The swinging track arm of a crawler has two side plates, each 6 mm thick, which this part holds 52 mm apart near mid-length. From the arm's pivot line, at 120 mm along the arm, a roller in its lowest working position reaches down to 19 mm below the line and the track's lugs come up to about 50 mm below it; each plate has two countersunk M3 holes there, 27.5 mm below the line and 17 mm apart along the arm. If the crawler falls on its side, 422 N can squeeze the plates together. Mud and stones get in between the plates, and 160 are needed a year.

The load is a squeeze between two plates, so a short block with a thread at each corner does the job. It is milled from 6061 plate.

Its length is the 52 mm between the plates. Along the arm it measures 26 mm, which puts 4.5 mm between each screw's axis and the edge. It is 8 mm thick, so its top lies 23.5 mm below the pivot line, 4.5 mm clear of the roller, and its underside is 16 mm or more from the lugs.

A window of 16 x 30 mm takes weight out of the middle and gives mud a way through. It leaves a solid block 11 mm deep at each end, enough for M3 threads that take 6 mm of screw.

The two legs beside the window are 5 x 8 mm each. Under 422 N they see 422 / 80 = 5.3 MPa.

The part in build123d (millimetres):

```python
"""Plate tie.

The origin is the block's centre, 120 along the arm from its pivot and 27.5 below the pivot line; x runs along the arm, y up, z from plate to plate.
"""

from functools import cache
from build123d import *

PITCH = {2: 0.4, 2.5: 0.45, 3: 0.5, 4: 0.7, 5: 0.8, 6: 1, 8: 1.25, 12: 1.5, 16: 1.5}
ROLLER_SPAN = 52
TIE_WIDTH = 26
TIE_THICK = 8
TIE_PITCH = 17
CUT = Mode.SUBTRACT
FACING = {"+X": Plane.YZ, "-X": Plane((0, 0, 0), (0, 1, 0), (-1, 0, 0)), "-Y": Plane.XZ,
          "+Y": Plane((0, 0, 0), (1, 0, 0), (0, 1, 0)), "+Z": Plane.XY, "-Z": Plane((0, 0, 0), (1, 0, 0), (0, 0, -1))}


def on_y(y):
    """Sketch plane (x, z); extrusions run towards -y."""
    return Plane.XZ.offset(-y)


def spots(way, level, points=((0, 0),)):
    """Places on a face that looks along way; each has its z pointing out of that face."""
    k = "XYZ".index(way[1])
    return [Pos(*p[:k], level, *p[k:]) * FACING[way].location for p in points]


def polygon(*points):
    with BuildSketch() as shape:
        Polygon(*points, align=None)
    return shape.sketch


def rectangle(u0, u1, v0, v1, r=0):
    with BuildSketch() as shape:
        with Locations(((u0 + u1) / 2, (v0 + v1) / 2)):
            RectangleRounded(abs(u1 - u0), abs(v1 - v0), r) if r else Rectangle(abs(u1 - u0), abs(v1 - v0))
    return shape.sketch


def sink(places, section):
    """Cuts a round feature, given as (radius, depth) from its mouth down, at each place."""
    with BuildPart() as tool:
        revolve(Plane.XZ * polygon((0, -section[0][1]), *((r, -depth) for r, depth in section), (0, -section[-1][1])), Axis.Z)
    add([place * tool.part for place in places], mode=CUT)


def tap(places, size, grip):
    """Blind threads for a screw that goes grip deep."""
    pitch = PITCH[size]
    full = round(grip + 1.7 * pitch, 1)
    sink(places, [(size / 2, 0), (size / 2, full), ((size - pitch) / 2, full), ((size - pitch) / 2, full + round(1.7 * pitch, 1))])


@cache
def make_plate_tie():
    ends = [(s * TIE_PITCH / 2, 0) for s in (1, -1)]
    with BuildPart() as tie:
        extrude(on_y(0) * (rectangle(-TIE_WIDTH / 2, TIE_WIDTH / 2, -ROLLER_SPAN / 2, ROLLER_SPAN / 2) - rectangle(-8, 8, -15, 15, 4.5)), TIE_THICK / 2, both=True)
        tap(spots("+Z", ROLLER_SPAN / 2, ends) + spots("-Z", -ROLLER_SPAN / 2, ends), 3, 6)
    return tie.part


result = make_plate_tie()
```
